The body of a flat two-jaw air gripper with a built-in scale. X runs forward from the tool flange, Y across, Z up.

- Oval piston, 88 × 33 mm, 16 mm long, 13 mm stroke, axis z = −3.5; the cover's spigot takes 5 mm more, from x = 33.
- Rod 12 mm, with bush (17 × 8 mm) and O-ring.
- Plunger 74 mm wide, room 27 mm long, about x = 98, from below.
- Jaws: T section, neck 16 mm, foot 24 mm from z = −7 to 3, sliding along Y at x = 98.
- Two 10 mm read heads under the jaws, at (99.5, ±45).
- Mount below at z = −24: M5 screws at (116, 39), (79, 39), (79, −16); 5 mm pins at (79, 27), (117, −2).
- Two M5 air ports on the −Y side; piston switches on top.
- At most 60 mm thick.
- 8 bar; 450 N per finger, 58 mm ahead of the jaws.
- 200 a year.

Bore, jaw guides and plunger room must agree within hundredths, so I cut them all in one block. It is 7075-T6, for strength in thin walls, milled in three set-ups, tumbled and anodised.

The bore is 34 mm deep: 16 for the piston, 13 for its stroke and 5 for the cover's spigot. The wall over it is 4 mm at the middle and 3 mm under it, which keeps the body 46 mm thick with its switch rib. At 8 bar, a built-in strip 75 mm wide sees 0.8 × 75² / 24 = 188 N mm per mm at mid-span, or 125 MPa in 3 mm. The arched bore thickens the wall to about 10 mm at its sides.

Between bore and plunger room stand 17.5 mm of metal, for bush, seal and rod hole. The T guide runs across the full 108 mm, so both jaws share one cut. Plunger and read heads go in from below, under a sunk lid. The rib carries two undercut slots for switches.

The model, in CadQuery:

```python
"""Gripper body."""

import math
import cadquery as cq

X, Y, Z = cq.Vector(1, 0, 0), cq.Vector(0, 1, 0), cq.Vector(0, 0, 1)
PITCH = {2.5: 0.45, 3: 0.5, 4: 0.7, 5: 0.8, 6: 1, 8: 1.25, 10: 1.5}
CORE = {2.5: 2.05, 3: 2.5, 4: 3.3, 5: 4.2, 6: 5, 8: 6.8, 10: 8.5}
CLEAR = {2.5: 2.9, 3: 3.4, 4: 4.5, 5: 5.5, 6: 6.6, 8: 9, 10: 11}
HEAD = {2.5: 4.5, 3: 5.5, 4: 7, 5: 8.5, 6: 10, 8: 13, 10: 16}
LEAD = 0.5
TIGHT = 0.02
BODY_W, BODY_REAR, BODY_STEP, BODY_FRONT, BODY_LOW, BODY_TOP, CYLINDER_TOP = 108, 33, 73, 122, -24, 16, 17
BODY_BEVEL = 3
CYLINDER_BEVEL = 6
RIB_W, RIB_TOP, RIB_END, SWITCH_SLOT, SWITCH_PITCH = 22, 22, 70, 3.2, 9
JAW_X = 98
JAW_NECK = 16
JAW_FOOT = 24
JAW_LOW = -7
JAW_SHOULDER = 3
BORE = (88, 33)
BORE_Z = -3.5
BORE_FLOOR = 67
ROD_D = 12
PLUNGER_ROOM = (27, 74)  # its side walls guide the plunger's ground ends
PORTS, BORE_END_R, CYLINDER_LOW = (39.5, 65.5), 10, -23
BUSH_D = 17
BUSH_LONG = 8
ROD_GLAND = (15.3, 2.7)


def holes(spots, along, d, depth, kind="drill", sink=None):
    """A pattern of holes; kind: drill, ream or tap; sink: (diameter, depth)."""
    return spots, along, d, depth, kind, sink


def sunk(screw, depth):
    return HEAD[screw] + 1, depth


MOUNT_SCREWS = [(116, 39), (79, 39), (79, -16)]
MOUNT_PINS = [(79, 27), (117, -2)]
END_COVER_SCREWS = [(y, BORE_Z + z) for y in (-44, 44) for z in (-13, 13)]
CENTRE_COVER_SCREWS = [(JAW_X + x, y) for x in (-16, 16) for y in (-7.5, 7.5)]
LID = (29, 103)
LID_SEAT = -20.8
HEAD_X = 99.5
HEAD_Y = 45
HEAD_W = 10
HEAD_EAR = 3
HEAD_PLAY = 0.1
LINK_WAY = 4
HEAD_SCREWS = [(JAW_X + 10, way * HEAD_Y) for way in (1, -1)]
LID_SCREWS = [(JAW_X - 6, way * 40) for way in (1, -1)]
HEAD_XS = (HEAD_X - HEAD_W / 2, JAW_X + 14)
HEAD_LOW = LID_SEAT + 0.2
EAR_SEAT = HEAD_LOW + HEAD_EAR
LEAD_Z = -14
LEAD_NOTCH = 5.2
LEAD_SLOPE = 30
CLAMP_RUN = 20
P_CLIP_SCREW = 10.5
LEAD_CLAMP = cq.Plane((HEAD_X, -BODY_W / 2, LEAD_Z), xDir=(0, 0, 1), normal=(0, -1, 0)).rotated((0, 0, LEAD_SLOPE))
BODY_HOLES = {
    "mount": holes([(x, y, BODY_TOP) for x, y in MOUNT_SCREWS], -Z, CLEAR[5], BODY_TOP - BODY_LOW, sink=sunk(5, 6)),
    "centre cover": holes([(x, y, BODY_TOP) for x, y in CENTRE_COVER_SCREWS], -Z, 3, 6, "tap"),
    "top": holes([(BODY_STEP - 3, y, CYLINDER_TOP) for y in (-44, 44)], -Z, 4, 6, "tap"),
    "pins": holes([(x, y, BODY_LOW) for x, y in MOUNT_PINS], Z, 5 + TIGHT, 7, "ream"),
    "lid": holes([(x, y, LID_SEAT) for x, y in LID_SCREWS], Z, 3, 6, "tap"),
    "head": holes([(x, y, EAR_SEAT) for x, y in HEAD_SCREWS], Z, 3, 7, "tap"),
    "clamp": holes([LEAD_CLAMP.toWorldCoords((P_CLIP_SCREW, CLAMP_RUN)).toTuple()], Y, 4, 8, "tap"),
    "end cover": holes([(BODY_REAR, y, z) for y, z in END_COVER_SCREWS], X, 4, 10, "tap"),
    "front": holes([(BODY_FRONT, y, -10) for y in (-11, 48)], -X, 6, 4, "tap"),
    "side": holes([(89, BODY_W / 2, -16)], -Y, 6, 8, "tap"),
    "ports": holes([(x, -BODY_W / 2, BORE_Z) for x in PORTS], Y, 5, 4.5, "tap"),
    "passages": holes([(x, -BODY_W / 2, BORE_Z) for x in PORTS], Y, 2.5, 11)}


def block(xs, ys, zs, r=0):
    """A box between the given bounds, with the upright edges rounded."""
    box = cq.Workplane("XY").box(xs[1] - xs[0], ys[1] - ys[0], zs[1] - zs[0], centered=False)
    if r:
        box = box.edges("|Z").fillet(r)
    return box.translate((xs[0], ys[0], zs[0]))


def about(middle, size):
    return middle - size / 2, middle + size / 2


def drill(part, *patterns):
    """Cuts patterns of holes; a blind thread's core hole runs on for three pitches."""
    for spots, along, d, depth, kind, sink in patterns:
        steps = [(d, depth)]
        if sink:
            steps.append(sink)
        if kind == "tap":
            steps.append((CORE[d], depth + 3 * PITCH[d]))
        for spot in spots:
            for diameter, deep in steps:
                part = part.cut(cq.Workplane(cq.Plane(spot, normal=along)).circle(diameter / 2).extrude(deep))
    return part


def oval(x):
    """The piston's ellipse, as four arcs."""
    a, b, r = BORE[0] / 2, BORE[1] / 2, BORE_END_R
    big = ((a - r) ** 2 + b * b - r * r) / (2 * (b - r))
    t = math.atan2(big - b, a - r)
    y, z = a - r + r * math.cos(t), r * math.sin(t)
    return (
        cq.Workplane("YZ", origin=(x, 0, BORE_Z))
        .moveTo(y, -z)
        .threePointArc((a, 0), (y, z))
        .threePointArc((0, b), (-y, z))
        .threePointArc((-a, 0), (-y, -z))
        .threePointArc((0, -b), (y, -z))
        .close()
    )


def cylinder_section(x):
    w, b = BODY_W / 2, CYLINDER_BEVEL
    return (
        cq.Workplane("YZ", origin=(x, 0, 0))
        .polyline([(-w, CYLINDER_LOW), (w, CYLINDER_LOW), (w, CYLINDER_TOP - b), (w - b, CYLINDER_TOP), (b - w, CYLINDER_TOP), (-w, CYLINDER_TOP - b)])
        .close()
    )


SWITCH_UNDERCUT, POCKET_R = (6, 3), 3.5
BODY_ROOMS = [  # in the underside: what for, its bounds in x and y, and the levels between which it is cut
    ("the lid", about(JAW_X, LID[0] + 0.6), about(0, LID[1] + 0.6), (BODY_LOW, LID_SEAT)),
    ("the plunger", about(JAW_X, PLUNGER_ROOM[0]), about(0, PLUNGER_ROOM[1]), (LID_SEAT, JAW_LOW + 0.2)),
    *[("a read head's ear", (HEAD_XS[0] - HEAD_PLAY, HEAD_XS[1] + HEAD_PLAY), about(way * HEAD_Y, HEAD_W + 2 * HEAD_PLAY), (LID_SEAT, EAR_SEAT)) for way in (1, -1)],
    *[("a read head", about(HEAD_X, HEAD_W + 2 * HEAD_PLAY), about(way * HEAD_Y, HEAD_W + 2 * HEAD_PLAY), (EAR_SEAT, JAW_LOW + 0.2)) for way in (1, -1)]]

body = (
    block((BODY_STEP, BODY_FRONT), about(0, BODY_W), (BODY_LOW, BODY_TOP))
    .faces(">Z").edges("not <X").chamfer(BODY_BEVEL)
    .union(cylinder_section(BODY_REAR).extrude(BODY_STEP - BODY_REAR))
    .union(block((BODY_REAR, RIB_END), about(0, RIB_W), (CYLINDER_TOP, RIB_TOP)))
)
for y in about(0, SWITCH_PITCH):  # slots for piston switches
    body = body.cut(block((BODY_REAR, RIB_END), about(y, SWITCH_SLOT), (CYLINDER_TOP, RIB_TOP)))
    body = body.cut(block((BODY_REAR, RIB_END), about(y, SWITCH_UNDERCUT[0]), (CYLINDER_TOP, CYLINDER_TOP + SWITCH_UNDERCUT[1])))
body = body.cut(block(about(JAW_X, JAW_NECK), about(0, BODY_W), (JAW_LOW, BODY_TOP)))  # the jaws' T guide
body = body.cut(block(about(JAW_X, JAW_FOOT), about(0, BODY_W), (JAW_LOW, JAW_SHOULDER)))
body = body.cut(oval(BODY_REAR).extrude(BORE_FLOOR - BODY_REAR))
body = body.faces("<X").edges("%CIRCLE").chamfer(LEAD)

gland = BORE_FLOOR + BUSH_LONG
body = body.cut(
    cq.Workplane("XY", origin=(0, 0, BORE_Z))
    .polyline([
        (BORE_FLOOR, 0), (BORE_FLOOR, BUSH_D / 2), (gland, BUSH_D / 2), (gland, ROD_GLAND[0] / 2),
        (gland + ROD_GLAND[1], ROD_GLAND[0] / 2), (gland + ROD_GLAND[1], ROD_D / 2 + 0.15),
        (JAW_X - 5, ROD_D / 2 + 0.15), (JAW_X - 5, 0)])
    .close()
    .revolve(360, (0, 0, 0), (1, 0, 0))
)
for _, *bounds in BODY_ROOMS:
    body = body.cut(block(*bounds, r=POCKET_R))
body = body.cut(block(about(HEAD_X, LINK_WAY), about(0, 2 * HEAD_Y), (LID_SEAT, LID_SEAT + HEAD_EAR)))  # for the lead from head to head
body = body.cut(block(about(HEAD_X, LEAD_NOTCH), (-BODY_W / 2, -HEAD_Y), (BODY_LOW, LEAD_Z + LEAD_NOTCH / 2)))  # open, so that the head comes out with its lead
body = drill(body, *BODY_HOLES.values())

result = body
```
